At each end of a robot's forearm a 50 mm wide aluminium eye with a 30 mm bore swings between two ball bearings of 30 × 47 × 9 mm, whose outer faces lie 53.55 mm each side of the eye's middle, with loose spacers between eye and bearings. The pin through this stack must turn with the eye, draw the whole stack tight from both ends, and slide out by hand so that the forearm can be taken off on the line. A jam loads it with about 8 kN across its middle, and four hinges a robot make 400 pins a year.

The pin is a plain ground cylinder, so that it slides through eye, spacers and bearings by hand: 29.99 mm across, turned from quenched and tempered 42CrMo4.

Half of the 8 kN reaches each bearing, 24 mm outside the eye's face. That is 96 N m, or 36 MPa on a 30 mm section. The bearings' bore sets the diameter, not strength.

The stack measures 107.1 mm over the bearings and the pin only 106.5 mm. One disc is screwed flat onto the pin as a head. The disc at the other end therefore bears on its bearing's inner ring 0.6 mm before it would touch the pin, and its screws clamp rings, spacers and eye into one piece that turns together.

Each end has four M4 threads on a 22 mm circle, 9 mm deep. There is no head or shoulder, so the pin can go in from either side.

The model, in CadQuery:

```python
"""Hinge pin. Its first cap goes on beforehand, as a head."""

import math
import cadquery as cq

LEAD = 0.5  # lead-in chamfer
SLIP = 0.01
PITCH = {3: 0.5, 4: 0.7, 6: 1, 8: 1.25, 10: 1.5, 12: 1.75}
TAP_DRILL = {3: 2.5, 4: 3.3, 6: 5, 8: 6.8, 10: 8.5, 12: 10.2}
DRILL_POINT = 0.3  # 118 degree point, over the diameter
LUG_L = 102
HINGE_BEARING = (30, 47, 9)  # 61906 NR
SNAP_RING = (49.8, 0.85, 1.7)  # to ISO 464: outside, thickness, and how far it lies behind the bearing's face
HINGE_CAP_PCD = 22
HINGE_DEPTH = 9
NIP = 0.6  # the pin is so much shorter than the stack that its caps clamp


def polar(radius, angle, centre=(0, 0)):
    return (centre[0] + radius * math.cos(math.radians(angle)), centre[1] + radius * math.sin(math.radians(angle)))


def ring_of(pcd, count, start=0, centre=(0, 0)):
    return [polar(pcd / 2, start + 360 * k / count, centre) for k in range(count)]


HINGE_CAP_SCREWS = ring_of(HINGE_CAP_PCD, 4)
HINGE_PIN_D = HINGE_BEARING[0] - SLIP
HINGE_FACE_Z = LUG_L / 2 + SNAP_RING[1] + SNAP_RING[2]  # outer face of the forearm bearings
HINGE_PIN_Z = HINGE_FACE_Z - NIP / 2


def turned(profile):
    """A body of revolution: (radius, z) about Z."""
    return cq.Workplane("XZ").polyline(profile).close().revolve(360, (0, 0), (0, 1))


def drill_depth(d, depth):
    """Depth at full diameter of the core hole under a blind thread."""
    return depth + 2 * PITCH[d]


def tapped_hole(d, depth):
    r, deep = TAP_DRILL[d] / 2, drill_depth(d, depth)
    return turned([(0, 0), (d / 2, 0), (d / 2, -depth), (r, -depth), (r, -deep), (0, -deep - 2 * r * DRILL_POINT)])


def pin_profile(d, half):
    return [(0, -half), (d / 2 - LEAD, -half), (d / 2, LEAD - half), (d / 2, half - LEAD), (d / 2 - LEAD, half), (0, half)]


def tapped_ends(body, half, points, d, depth):
    upper = tapped_hole(d, depth)
    lower = upper.rotate((0, 0, 0), (1, 0, 0), 180)
    for x, y in points:
        body = body.cut(upper.translate((x, y, half))).cut(lower.translate((x, y, -half)))
    return body


pin = turned(pin_profile(HINGE_PIN_D, HINGE_PIN_Z))
pin = tapped_ends(pin, HINGE_PIN_Z, HINGE_CAP_SCREWS, 4, HINGE_DEPTH)

result = pin
```
